Three cable connectors stand in a row across a robot's deck, 66 mm apart, and their solder cups stick out 4 mm below it; something must hold the cable clips there, so that a tug of 50 N never reaches the solder. Taking the middle connector's centre on the deck's underside as datum, the cups reach 7 mm forward and back, two of the connectors' M3 screws come through 17 mm behind the row, 41 mm to the right and 25 mm to the left, and the outer cables, 5 mm thick, rise at ±66 mm, while an 8 mm bundle in the middle fans out to ten cups spread over 40 mm. Each clip has one M3 screw, 12 mm beside its cable; one hanger a year.

The clips need an upright face just behind the cups, and two screws already come through the deck to hang it from. A bent angle of 2 mm 5052-H32 does both; this alloy bends cold to the 2 mm inner radius used here.

The flange is 20 mm wide and 140 mm long. Its holes lie 9 mm behind the web's face, which puts that face 1 mm behind the cups and keeps the nuts off the bend.

The web hangs 30 mm, with the outer clips' holes 24 mm down at ±54 mm. In the middle a tab 24 mm wide goes on to 49 mm and takes its clip 43 mm down, because the bundle needs height to fan out. A 50 N tug square to the tab gives 50 × 13 / 16 = 41 MPa at its root, well under the sheet's yield.

The part in build123d (millimetres):

```python
"""Clip hanger. Its heel lies along y; the flange runs back under z = 0, and the web hangs behind x = 0.

X is forward, y to the left. The origin is on the deck's underside, 8 mm behind the middle connector's centre; SOCKET_X and HANGER_X count from the robot's hip axis.
"""

from build123d import *

CLEAR = {3: 3.4, 4: 4.5, 5: 5.5, 6: 6.6}  # ISO 273
BEND_R = 2
SOCKET_X = 224
SOCKET_PITCH = 66
SOCKET_YS = (-SOCKET_PITCH, 0, SOCKET_PITCH)
SOCKET_SCREWS = [(17, -25), (-17, 25)]
HANGER_X, HANGER_SIZE, HANGER_T, HANGER_TAB = 216, (140, 20, 30), 2, (24, 49)  # an angle behind the solder cups, with a tab for the coil wires' clip
HANGER_BOLTS = [(SOCKET_X + SOCKET_SCREWS[1][0], y + SOCKET_SCREWS[1][1]) for y in SOCKET_YS[:2]]  # two of the receptacles' screws hold it
HANGER_CLIPS = [(-54, 24), (-6, 43), (54, 24)]  # a screw for each connector's clip: along y, and below the deck
DOWN = (Align.CENTER, Align.CENTER, Align.MAX)
X = Vector(1, 0, 0)
Z = Vector(0, 0, 1)


def at(point, out=Z, x=None):
    """A place whose z points along out."""
    return Plane(point, x_dir=x, z_dir=out).location


def bore(d, depth, lead=0.0):
    """A hole from each current place, down its z."""
    Cylinder(d / 2, depth, align=DOWN, mode=Mode.SUBTRACT)
    if lead:
        Cone(d / 2, d / 2 + lead, lead, align=DOWN, mode=Mode.SUBTRACT)


long, flange, web = HANGER_SIZE
tab, deep = HANGER_TAB
with BuildPart() as hanger:
    with BuildSketch(Plane.XZ) as side:
        Polygon((0, 0), (-flange, 0), (-flange, -HANGER_T), (-HANGER_T, -HANGER_T), (-HANGER_T, -deep), (0, -deep), align=None)
        for corner, radius in (((0, 0), BEND_R + HANGER_T), ((-HANGER_T, -HANGER_T), BEND_R)):
            fillet(side.vertices().sort_by_distance(corner)[0], radius)
    extrude(amount=long / 2, both=True)
    with BuildSketch(Plane.YZ):
        with Locations(*[(s * (long + tab) / 2, -web - deep / 2) for s in (-1, 1)]):
            RectangleRounded(long, deep, BEND_R)
    extrude(amount=-HANGER_T, mode=Mode.SUBTRACT)
    with Locations(*[(x - HANGER_X, y, 0) for x, y in HANGER_BOLTS], *[at((0, y, -below), X) for y, below in HANGER_CLIPS]):
        bore(CLEAR[3], HANGER_T)

result = hanger.part
```
